Inner shell of a toy robot's right boot. Distances: rearward from the hip, up from the floor, inward from the seam with the outer shell. The robot's middle is 41 mm inward.

- Thigh: its tongue reaches 12 mm inward and swings on a 3 mm steel pin at (3, 92) that ends 17 mm inward.
- Link: reaches 8.3 mm inward, on a like pin at (15, 92) that ends at 16. Neither pin may turn or wander.
- Sole: a plate 46 mm wide, from -37 to 39, with pads about 7 mm up, near the roller (-31 to -12) and behind 37.5. The boot stands on them with 2.4 N.
- Gear case: reaches 22.5 mm inward; its top is at 44.9, above (3.8, 35.7).
- Outer shell: its screw bosses end 13, 12 and 6 mm outward of the seam, at (-36.5, 13.7), (38, 21.5) and (15.5, 79).
- Trim disc: 21 mm, 7 mm peg, at (8, 40.5).

The front roller touches at -28; the robot mustn't topple forward. 100,000 a year.

The weight comes in at the knee and leaves at the sole, so I build that path first. Both pins sit in bosses, tied by a rib and held up by upright webs. Their holes narrow to 2.97 mm at the pins' ends and grip them, so the joints turn on the steel and not in this shell.

Below, ribs 7.05 mm above the floor bear on the sole's pads at the roller and the heel. Another rib rests on the gear case, and a web stands 0.1 mm behind it to keep it in place.

Towers pass the seam by 14, 13 and 7 mm, so the outer shell's bosses enter them by 1 mm; the screw heads sink into this side. The trim disc gets a round seat 25 mm inward.

Under the toe, an 8 mm wide skid hangs 1.3 mm above the floor. Its edge is 13 mm ahead of the roller's contact, so a forward tilt stops after about 6°.

ABS, injection moulded, with 1.8 mm walls, opening square to the seam.

The part in FreeCAD (millimetres):

```python
"""Right boot inner. X runs rearward from the hip, Y up from the floor, Z inward from the seam."""

import math
import FreeCAD as App
import Part
from FreeCAD import Vector

WALL = 1.8
THIN = 1.6  # wall of the smaller shells
RIB = 1.3
DRAFT, RIB_DRAFT = 1, 0.6
PLAY = 0.1  # a side, where pieces locate each other
LEAD_IN = 0.4  # chamfer at the mouth of a hole
FAR, DEEP = 45, 40  # reach of cuts and ribs: beyond the deepest shell
CLEAR, SINK = 2.5, 5  # clearance and counterbore
BOSS, TOWER = 5, 7.6
SPIGOT, SEAT = 1, 1.6  # a boss enters its tower; floor under a screw head
KNEE = (3, 92)
LINK_OFFSET = 12  # the parallelogram's link, behind hip and knee
THIGH_X, BOOT_X = 38, 41  # their seams
AXLE = (25, 11)
ROLLER_AT = (-28, 6)
LINK_X = 32.7
LEG_PIN, LEG_PIN_L, LINK_PIN_X = 3, 28, 39  # the steel pins of knee and link, and the middle of the latter
TONGUE_HALF = 9
BOOT = ((2, -43, 45, 28, 3.4, 2.8), (5, -45.5, 47, 30, 3.3, 2.7), (10, -47, 48, 30.8, 3.2, 2.6), (20, -47, 47, 30.5, 3.1, 2.55), (30, -43, 44.5, 28.3, 2.9, 2.35),
        (38, -34, 42, 26.6, 2.7, 2), (45, -23.5, 39.5, 26, 2.6, 1.9), (50, -15, 37.5, 25.6, 2.6, 2.2), (57, -11.5, 34, 24.6, 2.6, 2.4), (70, -12, 27.5, 22, 2.7, 2.6),
        (82, -13, 23, 20, 3, 3), (90, -14.3, 22, 19.2, 3.4, 3.4), (101, -12.5, 21, 18.8, 3.4, 3.4))
BOOT_RIM = [(-20, 90.8), (3, 99, 8), (28, 89.7)]
KNEE_BOSS, KNEE_EAR, KNEE_NOTCHES = 18, (20, 25.5), 10  # ear: from, to
ANKLE = (8, 40.5)
ANKLE_D = 21
ANKLE_SEAT = 25
ANKLE_PEG = 7
BOOT_SCREWS = [(-36.5, 13.7, 14), (38, 21.5, 13), (15.5, 79, 7)]
TOE_BAND = [(-50, 35.8), (-35, 36.3), (-29, 37.7), (-27.6, 34), (-26.5, 30.8), (-22.5, 30.2), (-15.5, 24), (-6, 19.5), (-1, 21), (-2, 27.5), (52, 28.5), (52, 15),
            (10, 13.5), (-9, 11.5), (-13, 15.5), (-21, 20), (-27.5, 21), (-30.5, 26), (-34, 30.5), (-38, 32.5), (-50, 32)]
INSTEP, INSTEP_HALF = [(-40, 34.4), (-12.8, 34.4), (-12.8, 50.6), (-40, 50.6)], 6.5
INSTEP_CREASE = [(-15.8, 48.9), (-17.4, 46.6), (-19.8, 41.5, 6), (-16, 35.5, 10), (-8, 29.5)]
TOE_PANEL = [(-50, 22.1), (-44.2, 22.1), (-32, 24.3), (-32, 23.6), (-38.7, 22.4), (-41, 13.2), (-50, 12.8)]
TOE_PANEL_FRONT = [(12, 15), (18, 10.5), (18.2, -1), (18.9, -1), (22.1, 14), (26, 14), (26, FAR), (12, FAR)]  # Y, and out from the seam; it opens outward
SKID, SKID_W = [(-44.6, 2.9), (-41, 1.3, 3), (-38, 1.3, 0.6), (-38, 3.4), (-44.6, 3.4)], 8  # its nose is a ramp
SOLE = [(0, -37.1, 0), (10, -36.9, 2), (19, -28, 3), (23, -10, 5), (23, 32, 3), (12, 38.8, 3), (0, 39, 0)]  # Z, X
SOLE_LEDGE = 7
HEEL_LEDGE = 37.5  # X from which the boot bears on the sole's rear tab, behind the wheel
ROLLER_W = 14
MODULE = 0.5
CLOSER = 0.06  # off each centre distance: under load the gears part by the play on their pins
PINION = 10
WHEEL = 26
STAGE_WAYS = (270, 310, 330, 330)  # from each pinion to its wheel
CASE_X = 6.5
CASE_ROOM = 14.4
MOTOR_FLATS = 15.1
CRADLE_WALL = 1.4


def tan(degrees):
    return math.tan(math.radians(degrees))


def phase(z):
    return math.atan2(z.imag, z.real)


def polar(radius, degrees, about=(0, 0)):
    return about[0] + radius * math.cos(math.radians(degrees)), about[1] + radius * math.sin(math.radians(degrees))


def flipped(points):
    return [(-p[0], *p[1:]) for p in points[::-1]]


def paired(points):
    """The points and their mirror images: a whole outline from its right half."""
    return [*points, *flipped([p for p in points if p[0]])]


def oblong(x0, x1, y0, y1, radius=0):
    return [(x0, y0, radius), (x1, y0, radius), (x1, y1, radius), (x0, y1, radius)]


def outline(points, z=0, inset=0):
    """Lines and arcs round (x, y) or (x, y, corner radius), set in by inset."""
    spots = [complex(*p[:2]) for p in points]
    hand = math.copysign(1, sum((a.conjugate() * b).imag for a, b in zip(spots, spots[1:] + spots[:1])))
    at, corners = lambda p: Vector(p.real, p.imag, z), []
    for k, p in enumerate(spots):
        come, go = ((b - a) / abs(b - a) for a, b in ((spots[k - 1], p), (p, spots[(k + 1) % len(spots)])))
        turn = phase(go / come)
        left = 1j * (come + go) / abs(come + go)
        p += hand * inset * left / math.cos(turn / 2)
        if len(points[k]) < 3 or not points[k][2]:
            corners.append([p])
            continue
        radius = max(points[k][2] - inset * hand * math.copysign(1, turn), 0.3)
        reach = radius * math.tan(abs(turn) / 2)
        corners.append([p - come * reach, p + left * math.copysign(radius / math.cos(turn / 2) - radius, turn), p + go * reach])
    edges = []
    for here, there in zip(corners, corners[1:] + corners[:1]):
        if len(here) == 3:
            edges.append(Part.Arc(*map(at, here)).toShape())
        edges.append(Part.LineSegment(at(here[-1]), at(there[0])).toShape())
    return Part.Wire(edges)


def prism(points, z0, z1, draft=0, inset=0):
    """The outline from z0 to z1, narrowing toward z1 by draft (widening, if that is negative)."""
    if not draft:
        return Part.Face(outline(points, z0, inset)).extrude(Vector(0, 0, z1 - z0))
    return Part.makeLoft([outline(points, z0, inset), outline(points, z1, inset + abs(z1 - z0) * tan(draft))], True, True)


def peg(at, d, z0, z1, draft=0, seam=0):
    """A round pin, d across at z0, narrowing toward z1 by draft. Its surface closes at the angle seam."""
    foot, height = Vector(*at, z0), z1 - z0
    if draft:
        pin = Part.makeCone(d / 2, d / 2 - height * tan(draft), height, foot)
    else:
        pin = Part.makeCylinder(d / 2, height, foot)
    return pin.rotated(foot, Vector(0, 0, 1), seam) if seam else pin


def turned(profile, at):
    """The profile (radius, z[, corner radius]) revolved about Z."""
    face = Part.Face(outline(profile)).rotated(Vector(0, 0, 0), Vector(1, 0, 0), 90)
    return face.revolve(Vector(0, 0, 0), Vector(0, 0, 1), 360).translated(at)


def led_in(at, d, z0, z1, draft=0, lead=LEAD_IN):
    """A peg with a chamfer at z0: the flared mouth of a hole."""
    r, land = d / 2, z0 + math.copysign(lead, z1 - z0)
    return turned([(0, z0), (r + lead, z0), (r, land), (r - abs(z1 - land) * tan(draft), z1), (0, z1)], Vector(*at, 0))


def strip(path, width):
    """The outline of a band along a path of (x, y) or (x, y, bend radius)."""
    spots, sides = [complex(*p[:2]) for p in path], ([], [])
    for k, p in enumerate(spots):
        ways = [(b - a) / abs(b - a) for a, b in zip(spots[max(k - 1, 0):k + 1], spots[max(k - 1, 0) + 1:k + 2])]
        turn, left = phase(ways[-1] / ways[0]), 1j * sum(ways) / abs(sum(ways))
        for side, way in zip(sides, (1, -1)):
            q = p + way * left * width / 2 / math.cos(turn / 2)
            side.append((q.real, q.imag, path[k][2] - way * math.copysign(width / 2, turn) if len(path[k]) > 2 else 0))
    return sides[0] + sides[1][::-1]


def running(steps):
    """The running total of the steps, from 0."""
    run = [0]
    for step in steps:
        run.append(run[-1] + step)
    return run


def passed(run, s):
    """How many values of a running total are reached at s."""
    return sum(1 for v in run if v <= s)


def even(rows, count):
    """Rows at even steps, on curves that pass through the given ones and never overshoot them."""
    steps = [math.hypot(b[0] - a[0], max(abs(v - u) for u, v in zip(a[1:4], b[1:4]))) for a, b in zip(rows, rows[1:])]
    rates = [[(v - u) / h for u, v in zip(a, b)] for a, b, h in zip(rows, rows[1:], steps)]
    slopes = [rates[0], *([2 * p * q / (p + q) if p * q > 0 else 0 for p, q in zip(a, b)] for a, b in zip(rates, rates[1:])), rates[-1]]
    run, out = running(steps), []
    for i in range(count):
        s = i * run[-1] / (count - 1)
        k = min(passed(run, s), len(steps)) - 1
        h = steps[k]
        t = (s - run[k]) / h
        out.append([(1 + 2 * t) * (1 - t) ** 2 * a + t * (1 - t) ** 2 * h * p + t * t * (3 - 2 * t) * b + t * t * (t - 1) * h * q
                    for a, b, p, q in zip(rows[k], rows[k + 1], slopes[k], slopes[k + 1])])
    return out


def set_in(rows, inset):
    """The rows of the surface that lies inset below the given one (above it, if negative)."""
    fine, out = even(rows, 600), []
    low, high = rows[0][0] + 0.98 * inset, rows[-1][0] - 0.98 * inset
    inner, outer = (min, max) if inset > 0 else (max, min)
    for y in [low + (r[0] - rows[0][0]) * (high - low) / (rows[-1][0] - rows[0][0]) for r in fine[::12] + fine[-1:]]:
        near = [(r, math.copysign(math.sqrt(inset ** 2 - (r[0] - y) ** 2), inset)) for r in fine if abs(r[0] - y) < abs(inset)]
        out.append((y, outer(r[1] + d for r, d in near), inner(r[2] - d for r, d in near), inner(r[3] - d for r, d in near), *near[len(near) // 2][0][4:]))
    return out


def spline(points, start, end):
    """A cubic curve through the points at whole parameters, with the derivatives start and end."""
    second, last_but_one = points[0] + start * (1 / 3), points[-1] - end * (1 / 3)
    poles = [p * 6 for p in points[1:-1]]
    poles[0] = poles[0] - second * 1.5
    poles[-1] = poles[-1] - last_but_one * 1.5
    pivots = [3.5, *[4.0] * (len(poles) - 2), 3.5]
    for k in range(1, len(poles)):
        poles[k] = poles[k] - poles[k - 1] * (1 / pivots[k - 1])
        pivots[k] -= 1 / pivots[k - 1]
    poles[-1] = poles[-1] * (1 / pivots[-1])
    for k in range(len(poles) - 2, -1, -1):
        poles[k] = (poles[k] - poles[k + 1]) * (1 / pivots[k])
    curve = Part.BSplineCurve()
    curve.buildFromPolesMultsKnots([points[0], second, *poles, last_but_one, points[-1]], [4, *[1] * (len(points) - 2), 4],
                                   [float(k) for k in range(len(points))], False, 3)
    return curve.toShape()


def section(row, slope, shear, base):
    """Half an outline at height y, x0 to x1 wide and deep from the parting; the fullness is 2 for an ellipse;
    a second one holds for the side of x0."""
    y, x0, x1, deep, *fullness = row
    half = (x1 - x0) / 2
    lean = min(slope * deep, 0.6 * half)
    turns = [(k * math.pi / 240, 2 / fullness[0 if k < 120 else -1]) for k in range(241)]
    rise = [math.sin(t) ** n if 0 < k < 240 else 0 for k, (t, n) in enumerate(turns)]
    fine = [complex(x0 + half + (half - lean * r) * math.copysign(abs(math.cos(t)) ** n, math.cos(t)), base + (deep - base) * r) for (t, n), r in zip(turns, rise)]
    run = running(abs(b - a) for a, b in zip(fine, fine[1:]))
    points = [fine[0]]
    for k in range(1, 14):
        s = run[-1] * k / 14
        i = passed(run, s) - 1
        points.append(fine[i] + (fine[i + 1] - fine[i]) * (s - run[i]) / (run[i + 1] - run[i]))
    points.append(fine[-1])
    ways = [Vector(-lean, -way * shear * deep, way * deep) for way in (1, -1)]
    ways = [w * (run[-1] / 14 / w.Length) for w in ways]
    return spline([Vector(p.real, y - shear * p.imag, p.imag) for p in points], *ways)


def skin(inset=0, base=0):
    """A drafted half body lofted along Y through rows of (y, x0, x1, depth, fullness), from the plane Z = base."""
    count = max(2 * len(BOOT), 12)
    rows = even(set_in(BOOT, inset) if inset else BOOT, count)
    near = [(rows[max(k - 1, 0)], rows[min(k + 1, count - 1)]) for k in range(count)]
    steep = [min(math.hypot(1, max(abs(b[1] - a[1]), abs(b[2] - a[2])) / (b[0] - a[0])), 4) for a, b in near]
    sections = [section(r, tan(1.5) * s, tan(DRAFT) * (2 * k / (count - 1) - 1), base) for k, (r, s) in enumerate(zip(rows, steep))]
    face = Part.makeLoft([Part.Wire([s]) for s in sections], False, False, False, 8).Faces[0]
    *rails, first, last = sorted(face.Edges, key=lambda e: e.BoundBox.ZMax)
    chords = [Part.LineSegment(e.Vertexes[0].Point, e.Vertexes[-1].Point).toShape() for e in (first, last)]
    sides = Part.Compound([face, Part.Face(Part.Wire([first, chords[0]])), Part.Face(Part.Wire([last, chords[1]])),
                           Part.Face(Part.Wire([rails[0], chords[0], rails[1], chords[1]]))])
    sides.sewShape()
    solid = Part.Solid(sides.Shells[0])
    if not solid.isValid():
        solid.fix(1e-7, 1e-7, 1e-3)
    return solid


def relief(points, height, reach=FAR):
    """A panel that stands height above the skin."""
    return prism(points, -1, reach, RIB_DRAFT, -0.15).common(skin(-height))


def recess(points, depth):
    """What is cut away to sink a line into the skin."""
    return prism(points, -1, FAR, -RIB_DRAFT, 0.1).cut(skin(depth))


def rib(points, z0=-1):
    """Stands on the inside of a shell, with its free edge at z0."""
    return prism(points, z0, DEEP, -RIB_DRAFT)


def screwed(shell, places):
    """Adds the counterbored towers that take the screw heads. A place is (x, y, how far into the other half they meet)."""
    ends = [(p[:2], -p[2]) for p in places]
    # the towers end within the wall
    beyond = Part.makeBox(120, 120, FAR, Vector(-60, -5, 1)).cut(skin(WALL / 2))
    towers = [peg(at, TOWER, z, DEEP, -RIB_DRAFT).cut(beyond) for at, z in ends]
    r, through = BOSS / 2 + PLAY, SPIGOT + SEAT + 0.4
    socket = [(0, -0.4), (r + 0.5, -0.4), (r + 0.5, 0), (r, 0.5), (r, SPIGOT), (CLEAR / 2, SPIGOT), (CLEAR / 2, through), (0, through)]  # with a lead-in
    shell = shell.fuse(towers)
    shell = shell.cut([peg(at, SINK, z + SPIGOT + SEAT, FAR, -RIB_DRAFT) for at, z in ends])
    return shell.cut([turned(socket, Vector(*at, z)) for at, z in ends])


def gear_centres():
    """The motor's shaft, the three compound gears and the axle."""
    centres = [AXLE]
    for way in STAGE_WAYS[::-1]:
        centres = [polar(CLOSER - MODULE * (PINION + WHEEL) / 2, way, centres[0]), *centres]
    return centres


MOTOR_AT = gear_centres()[0]
LINK_KNEE = (KNEE[0] + LINK_OFFSET, KNEE[1])


def boot_forms():
    """The outside form of the boot and the form of its core."""
    (ear, ear_top), seat = KNEE_EAR, ANKLE_SEAT
    out = lambda x: BOOT_X - x
    cheek = out(THIGH_X - TONGUE_HALF - 0.2)
    link_face, web_foot = out(LINK_X - 0.2), BOOT_SCREWS[2][1]
    cradle_top = MOTOR_AT[1] + MOTOR_FLATS / 2 + PLAY + CRADLE_WALL + 0.25

    outside = skin().fuse(relief(TOE_BAND, 0.7))
    outside = outside.cut(recess(strip(INSTEP_CREASE, 0.7), 0.5))
    outside = outside.fuse(relief(INSTEP, 0.5, INSTEP_HALF))
    front = prism(TOE_PANEL_FRONT, -55, -25).rotated(Vector(0, 0, 0), Vector(1, 1, 1), 120)  # X to Y, Y to Z, Z to X
    outside = outside.cut(prism(TOE_PANEL, -1, FAR, -RIB_DRAFT).common(front).cut(skin(0.5)))
    knee = peg(KNEE, KNEE_BOSS + 0.6, 0, ear_top, DRAFT)
    knee = knee.makeChamfer(0.8, [e for e in knee.Edges if abs(e.CenterOfMass.z - ear_top) < 0.01])
    outside = outside.fuse(knee)
    outside = outside.cut([peg(polar(KNEE_BOSS / 2 + 0.2, 360 * k / KNEE_NOTCHES, KNEE), 2, ear_top - 2.5, ear_top + 1) for k in range(KNEE_NOTCHES)])
    outside = outside.cut([peg(KNEE, 10, ear_top - 0.4, FAR), peg(ANKLE, ANKLE_D + 0.3, seat, FAR, -DRAFT, 135)])
    outside = outside.fuse(prism(SKID, 0, SKID_W, DRAFT))

    hollow = skin(WALL, -0.5)
    hollow = hollow.fuse(prism([*BOOT_RIM, (28, 110), (-20, 110)], -1, ear, RIB_DRAFT))
    hollow = hollow.fuse(peg(KNEE, KNEE_BOSS - 2 * WALL, ear - 6, ear_top - 2, DRAFT, 270))
    hollow = hollow.fuse(prism([(y, x, r) for x, y, r in paired(SOLE)], 0, -6, 0, -0.15).rotated(Vector(0, 0, 0), Vector(1, 0, 0), 90))  # opening for the sole
    hollow = hollow.cut(peg(ANKLE, ANKLE_D + 2 * THIN, seat - THIN, DEEP, -DRAFT, 135))
    hollow = hollow.cut([rib(oblong(-12.5, LINK_KNEE[0], KNEE[1] + 0.2, KNEE[1] + 0.2 + RIB), cheek + 0.5), peg(KNEE, 6.8, cheek, DEEP, -RIB_DRAFT),
                         peg(LINK_KNEE, 6, link_face, DEEP, -RIB_DRAFT)])
    hollow = hollow.cut([rib(oblong(x - RIB / 2, x + RIB / 2, web_foot, y), face + 0.3) for (x, y), face in ((KNEE, cheek), (LINK_KNEE, link_face))])  # webs under the pins' bosses
    hollow = hollow.cut([rib(oblong(ROLLER_AT[0] - 3, ROLLER_AT[0] + 16, SOLE_LEDGE + 0.05, SOLE_LEDGE + 0.05 + RIB), ROLLER_W / 2 + 1.2),  # bears on the roller's pin and the sole
                         rib(oblong(HEEL_LEDGE, HEEL_LEDGE + FAR, SOLE_LEDGE + 0.05, SOLE_LEDGE + 0.05 + RIB)),  # with the floor, a groove for the sole's rear tab
                         rib(oblong(MOTOR_AT[0] - 5, MOTOR_AT[0] + 5, cradle_top, cradle_top + RIB), 0.5)])  # bears on the gear case
    hollow = hollow.cut(rib(oblong(MOTOR_AT[0] - 3.8, MOTOR_AT[0] - 3.8 + RIB, MOTOR_AT[1] - 4, MOTOR_AT[1] + 4), CASE_X + CASE_ROOM + THIN + PLAY))  # behind the motor, or the gear cover
    for at, mouth, middle in ((KNEE, cheek, THIGH_X), (LINK_KNEE, link_face, LINK_PIN_X)):  # the holes narrow to grip the pins' ends
        end = out(middle - (LEG_PIN_L / 2 + 0.2))
        hollow = hollow.fuse(led_in(at, LEG_PIN - 0.03 + 2 * (end - mouth) * tan(0.5), mouth, end, 0.5))
    hollow = hollow.fuse([peg(KNEE, 2.3, cheek, ear_top - 2.2, DRAFT), peg(ANKLE, ANKLE_PEG + 0.1, seat - 2, seat + 1)])
    return outside, hollow


def boot():
    """A shell is its outside form less the form of its core."""
    outside, hollow = boot_forms()
    return screwed(outside.cut(hollow), BOOT_SCREWS).removeSplitter()


result = boot()
Part.show(result)
```
